Needed: the mount between a 27 inch portrait monitor and the torso frame of a reception robot.

Take the middle of the monitor's flat back as datum. The monitor weighs about 5.2 kg and has four M4 threads on a 100 x 100 square. The frame has two upright steel sides whose inner faces are 300 mm apart, at ±150. Each has two 5.5 mm holes, 75 above and 75 below the datum and 18 behind the monitor's back; M5 screws come in from outside. The sides are welded and painted, so expect them to be a little out of true.

People tap the screen all day and it should not rock. A visitor may push with 100 N, 280 mm above the datum. A technician fits the monitor's screws from behind. Volume is 1,000 a year.

The push puts 28 N m into the mount, and the screen must feel firm. A pan bent from 3 mm 5052-H32 sheet is light and needs no welding, because its corners stay open.

- The web is 299 wide and 200 high. The 0.5 mm left at each side lets it slide between the painted frame sides, and the screws then draw the legs out against them.
- The side legs are 30 deep and carry M5 clinch nuts at ±75, 18 behind the web's face.
- Top and bottom edges are bent back into ribs 24 deep.

The push loads each upper monitor screw with about 165 N, 100 mm in from the leg: 16.4 N m across the web's upper half. With the rib, the section at the middle has a modulus near 480 mm³, which gives about 34 MPa. Without it the half web would be some 60 times less stiff.

The monitor's screws pass four 4.5 mm holes, and three 60 mm holes lie in a row at mid-height.

CAD program (FreeCAD, mm):

```python
"""Screen carrier. A pan with open corners: its web lies on z = 0 against the screen, its legs and ribs stand backward."""

import math
import FreeCAD as App
import Part
from FreeCAD import Vector

CLEAR = {2.5: 2.9, 3: 3.4, 4: 4.5, 5: 5.5, 6: 6.6, 8: 9, 10: 11}  # ISO 273 clearance holes
CLINCH_HOLE = {3: 4.2, 4: 5.4, 5: 6.4}  # for clinch nuts and standoffs
FRAME_X = 150
VESA = 100
CARRIER_H, CARRIER_T, CARRIER_LEG, CARRIER_RIB, CARRIER_SCREW_PITCH, CARRIER_SCREW_AT = 200, 3, 30, 24, 150, 18
INNER_X = FRAME_X - 0.5  # the carrier slides between the welded and coated sides; its screws draw the legs out

XY = App.Placement()
XZ = App.Placement(Vector(0, 0, 0), App.Rotation(Vector(1, 0, 0), 90))
YZ = App.Placement(Vector(0, 0, 0), App.Rotation(Vector(0, 0, 1), 90) * App.Rotation(Vector(1, 0, 0), 90))


def prism(face, start, end, plane=XY):
    """A face on a plane, drawn out from start to end along the plane's normal."""
    solid = face.translated(Vector(0, 0, start)).extrude(Vector(0, 0, end - start))
    return solid.transformed(plane.toMatrix())


def corners(w, h, u=0, v=0):
    return [(u + a * w / 2, v + b * h / 2) for b in (-1, 1) for a in (-1, 1)]


def mirrored(points):
    return [(side * x, y) for x, y in points for side in (-1, 1)]


def channel(width, leg, t):
    """A U section: its web lies on v = 0, its legs stand up to v = leg; width is over the legs."""
    outer = width / 2
    inner = outer - t
    bend = outer - 2 * t  # the bends' centres lie at u = -bend and bend, v = 2 * t

    def line(a, b):
        return Part.LineSegment(Vector(*a), Vector(*b)).toShape()

    def arc(a, b, side, r):
        d = r * math.sqrt(0.5)
        return Part.Arc(Vector(*a), Vector(side * (bend + d), 2 * t - d), Vector(*b)).toShape()

    return Part.Face(Part.Wire([
        line((-outer, leg), (-outer, 2 * t)),
        arc((-outer, 2 * t), (-bend, 0), -1, 2 * t),
        line((-bend, 0), (bend, 0)),
        arc((bend, 0), (outer, 2 * t), 1, 2 * t),
        line((outer, 2 * t), (outer, leg)),
        line((outer, leg), (inner, leg)),
        line((inner, leg), (inner, 2 * t)),
        arc((inner, 2 * t), (bend, t), 1, t),
        line((bend, t), (-bend, t)),
        arc((-bend, t), (-inner, 2 * t), -1, t),
        line((-inner, 2 * t), (-inner, leg)),
        line((-inner, leg), (-outer, leg)),
    ]))


def holes(d, spots, start, end, plane=XY):
    return [Part.makeCylinder(d / 2, end - start, Vector(u, v, start)).transformed(plane.toMatrix()) for u, v in spots]


t = CARRIER_T
part = prism(channel(2 * INNER_X, CARRIER_LEG, t), 3 * t - CARRIER_H / 2, CARRIER_H / 2 - 3 * t, XZ)
part = part.fuse(prism(channel(CARRIER_H, CARRIER_RIB, t), 3 * t - INNER_X, INNER_X - 3 * t, YZ)).removeSplitter()
part = part.cut(holes(CLEAR[4], corners(VESA, VESA), 0, t) + holes(60, [(-100, 0), (0, 0), (100, 0)], 0, t))
part = part.cut(holes(CLINCH_HOLE[5], mirrored([(CARRIER_SCREW_PITCH / 2, CARRIER_SCREW_AT)]), -FRAME_X, FRAME_X, YZ))

result = part
Part.show(result)
```
